- First link of a robotic index finger, between knuckle and tip joint. 30 a year, used indoors.
- Datum: knuckle axis; x along the finger, y toward the little finger, z toward the back. The adjoining pieces are 17 mm round.
- Knuckle: a tongue 10.6 mm wide turns on a 3 mm pin with an M4 threaded head, screwed in from +y. The tongue's shoulder, 6 mm behind the axis, is the stop at straight. The tongue's middle 4 mm, a 15 mm pulley between two webs, reaches 7.6 mm from the axis to the front and the palm side. Two spring legs of 0.6 mm wire reach to x=10.4 at y=±2.3, z up to 5.6.
- Tip joint at x=48, parallel: a fork 11 mm wide; a 3 mm pin in two flanged bushes, 4.5 mm outside; a pulley 10 mm across and 2.2 wide in the middle; a torsion spring on each side, 3.1 wide, bore 9.0 when wound up, fixed leg 4.9 long.
- A 0.7 mm tendon runs from 7 mm below the knuckle axis to 4.5 mm below the tip axis.
- Both joints bend 90°.
- Load: 25 N, 28 mm from the knuckle, held by 100 N in the tendon.

The neighbours are 17 mm round, so I start from 17 mm 6061-T6 bar and mill a fork at one end and a tongue at the other.

The fork gap is 11 mm, 0.2 mm clear on each side of the tongue. One cheek is tapped M4 for the pin's head. The other has a blind 3 mm hole, so nothing shows on that side. The cheeks' upper corners stay square, because they are the stop at straight. Two 1.5 mm holes in the fork's floor take the spring legs.

At the other end the tongue is 10.6 mm wide. Recesses on both sides leave arbors of 8.6 mm, still 0.4 mm under a wound-up spring. A 50 mm disc cutter saws the 2.4 mm pulley slot.

A hollow 31 mm long saves weight and lets the tendon through; the saw slot breaks into it. Its thinnest wall is 1 mm, on the palm side, where a notch opens it for the first 3 mm. The load's 25 × 28 = 700 N mm stresses the notched section with only about 3 MPa. The tendon's 100 N runs up to 8 mm below that section's centroid, and alone presses the palm side with about 100 / 108 + 800 × 9.6 / 2230 = 4.4 MPa. The load bends the section the other way, so both together stay below that, and 6061-T6 yields only at about 240 MPa.

The hollow's mouth also makes room for the webs of the knuckle's tongue, which reach 0.1 mm past the fork's floor. The notch in its palm-side rim is 4.6 mm wide, two passes of the disc cutter, and clears the tendon and both webs, with 0.3 mm beside them. A single pass of 2.4 mm would clear only the tendon: the webs would catch the rim by 0.1 mm, about 1° before the full 90°. Breaking that edge by 0.3 mm instead would leave them no clearance.

CAD program (build123d, mm):

```python
"""Index finger link."""

import math
from collections import namedtuple
from build123d import *

X, Y, Z = Vector(1, 0, 0), Vector(0, 1, 0), Vector(0, 0, 1)
INDEX_LINK_L = 48
DIGIT_R = 8.5
SHOULDER, FORK_FLOOR, FORK_GAP, FORK_RELIEF = 6, 7.5, 11, 0.3
TONGUE_W, TONGUE_R, MITRE_R = 10.6, 5.5, 2.1
SLOT_W, SLOT_SAW_D, SLOT_SAW_AT = 2.4, 50, (14.6, -6)
NOTCH_W, NOTCH_SAW_AT = 4.6, (-14, -14)  # the notch in a link's lip, sawn in two passes, clears the tendon and the webs of a fully bent knuckle
PIN_D = 3
PIN_HEAD_D = 4
PIN_Y = (-7.5, 5.6, 8.2)
BUSH_D = 4.5
BUSH_SEAT = 4.85
BUSH_SEAT_D = 6.6
COIL_R = 5.1
COIL_WIRE = 0.6
COIL_LEGS = (4.9, 10.8)
LEG_RISE = 4
RECESS_FLOOR, RECESS_R, ARBOR_R = 2, 5.9, 4.3  # wound up in a shut joint, a coil's bore is still 0.4 over its arbor
COIL_Z, LEDGE_Z = ARBOR_R + COIL_WIRE / 2 - COIL_R, ARBOR_R + COIL_WIRE  # both legs press the coil toward the palm, so it sits on top of its arbor
LINK_HOLLOW_W = 10.6
LINK_HOLLOW_Z = (-7.5, 5.5)
LINK_SOLID = 9.5
PITCH = {1.6: 0.35, 2: 0.4, 2.5: 0.45, 3: 0.5, 4: 0.7, 5.5: 0.5}
LEAD_IN = 0.3
BASE = (Align.CENTER, Align.CENTER, Align.MIN)


def seat(at, out):
    return Plane(origin=at, z_dir=out).location


def polar(r, angle):
    return r * math.cos(math.radians(angle)), r * math.sin(math.radians(angle))


LEG_TOP = COIL_Z + polar(COIL_R + COIL_WIRE / 2, LEG_RISE)[0] + polar(COIL_LEGS[1], LEG_RISE)[1]
Bore = namedtuple("Bore", "at way d depth kind through lead", defaults=("drill", False, 0))


def cut(holes):
    """Cuts these holes in the part that is being built. A blind tapped or reamed hole has its pilot below it."""
    for size in dict.fromkeys(hole[2:] for hole in holes):
        d, depth, kind, through, lead = size
        with Locations(*(seat(hole.at, hole.way) for hole in holes if hole[2:] == size)):
            Cylinder(d / 2, depth, align=BASE, mode=Mode.SUBTRACT)
            if kind == "tap" and not through:
                Cylinder((d - PITCH[d]) / 2, depth + 2 * PITCH[d], align=BASE, mode=Mode.SUBTRACT)
            if kind == "ream" and not through:
                Cylinder(d / 2 - 0.1, depth + 0.6, align=BASE, mode=Mode.SUBTRACT)
            if lead:
                Cone(d / 2 + lead, d / 2, lead, align=BASE, mode=Mode.SUBTRACT)


def block(xs, ys, zs, mode=Mode.ADD):
    with Locations((min(xs), min(ys), min(zs))):
        Box(*(abs(b - a) for a, b in (xs, ys, zs)), align=Align.MIN, mode=mode)


def tongue_waste(x, y, r):
    """What is milled from round a tongue: its nose, and the mitre on the palm side."""
    far, heel = DIGIT_R + 1, r + FORK_RELIEF
    with BuildSketch(Plane.XZ.shift_origin((x, 0, 0)).offset(-y)) as sketch:
        with BuildLine():
            RadiusArc((0, DIGIT_R + 0.1), (r, DIGIT_R + 0.1 - r), r)
            Line((r, DIGIT_R + 0.1 - r), (r, 0))
            RadiusArc((r, 0), (0, -r), r)
            Polyline((0, -r), (-heel, -r), (-far - FORK_RELIEF, -far), (far, -far), (far, far), (0, far), (0, DIGIT_R + 0.1))
        make_face()
        fillet(sketch.vertices().sort_by_distance((-heel, -r))[0], MITRE_R)
    return sketch.sketch


def spring_recess(x, y):
    """Room for a return spring round its arbor; the fixed leg bears under the ledge behind."""
    ledge, far = LEDGE_Z, DIGIT_R + 1
    meet = -math.sqrt(RECESS_R**2 - ledge**2)
    with BuildSketch(Plane.XZ.shift_origin((x, 0, 0)).offset(-y)) as sketch:
        with BuildLine():
            RadiusArc((meet, ledge), (0, RECESS_R), RECESS_R)
            Polyline((0, RECESS_R), (far, RECESS_R), (far, -far), (-SHOULDER, -far), (-SHOULDER, ledge), (meet, ledge))
        make_face()
        fillet(sketch.vertices().sort_by_distance((-SHOULDER, ledge))[0], 0.8)
        Circle(ARBOR_R, mode=Mode.SUBTRACT)
    return sketch.sketch


def fork_waste():
    """The cheeks' square upper corners are the stop; below they are round, and run out in a mitre."""
    low, far = FORK_RELIEF - SHOULDER, DIGIT_R + 1
    with BuildSketch(Plane.XZ) as sketch:
        with BuildLine():
            RadiusArc((0, low), (-SHOULDER, FORK_RELIEF), SHOULDER)
            Polyline((-SHOULDER, FORK_RELIEF), (-far, FORK_RELIEF), (-far, -far), (far + FORK_RELIEF, -far), (SHOULDER, low), (0, low))
        make_face()
        fillet(sketch.vertices().sort_by_distance((SHOULDER, low))[0], MITRE_R)
    return sketch.sketch


def bush_bore(x, side):
    return Bore((x, side * BUSH_SEAT, 0), -Y * side, BUSH_D, 2 * BUSH_SEAT, "ream", True, LEAD_IN)


PIN_THREAD = Bore((0, DIGIT_R, 0), -Y, PIN_HEAD_D, DIGIT_R - FORK_GAP / 2, "tap", True, LEAD_IN)
PIN_SEAT = Bore((0, -FORK_GAP / 2, 0), -Y, PIN_D, -PIN_Y[0] - FORK_GAP / 2, "flat")
LEG_HOLES = [Bore((FORK_FLOOR, side * 2.3, LEG_TOP - 0.75), X, 1.5, 3.5) for side in (-1, 1)]  # for the springs' moving legs


def saw_cut(x, z, width=SLOT_W):
    with Locations(seat((x, 0, z), Y)):
        Cylinder(SLOT_SAW_D / 2, width, mode=Mode.SUBTRACT)


def cut_tongue(x, web_r):
    extrude(tongue_waste(x, 0, web_r), 10, both=True, mode=Mode.SUBTRACT)
    for side in (-1, 1):
        block((x - SHOULDER, x + DIGIT_R), (side * TONGUE_W / 2, side * 10), (-10, 10), Mode.SUBTRACT)
        for waste in (tongue_waste(x, side * RECESS_FLOOR, TONGUE_R), spring_recess(x, side * RECESS_FLOOR)):
            extrude(waste, DIGIT_R, dir=Y * side, mode=Mode.SUBTRACT)
        cut([bush_bore(x, side), Bore((x, side * BUSH_SEAT, 0), Y * side, BUSH_SEAT_D, 1)])
    saw_cut(x + SLOT_SAW_AT[0], SLOT_SAW_AT[1])


def cut_fork():
    block((-DIGIT_R, FORK_FLOOR), (-FORK_GAP / 2, FORK_GAP / 2), (-10, 10), Mode.SUBTRACT)
    extrude(fork_waste(), 10, both=True, mode=Mode.SUBTRACT)
    cut([PIN_THREAD, PIN_SEAT, *LEG_HOLES])


def round_bar(x0, x1):
    with Locations(Plane((x0, 0, 0), -Z, X)):
        Cylinder(DIGIT_R, x1 - x0, align=BASE)


length = INDEX_LINK_L

low, high = LINK_HOLLOW_Z
with BuildPart() as part:
    round_bar(-SHOULDER, length + TONGUE_R + 0.5)
    cut_fork()
    cut_tongue(length, TONGUE_R)
    with BuildSketch(Plane((FORK_FLOOR, 0, (low + high) / 2), Z, X)):
        SlotOverall(high - low, LINK_HOLLOW_W)
    extrude(amount=length - LINK_SOLID - FORK_FLOOR, mode=Mode.SUBTRACT)
    saw_cut(*NOTCH_SAW_AT, NOTCH_W)

result = part.part
```
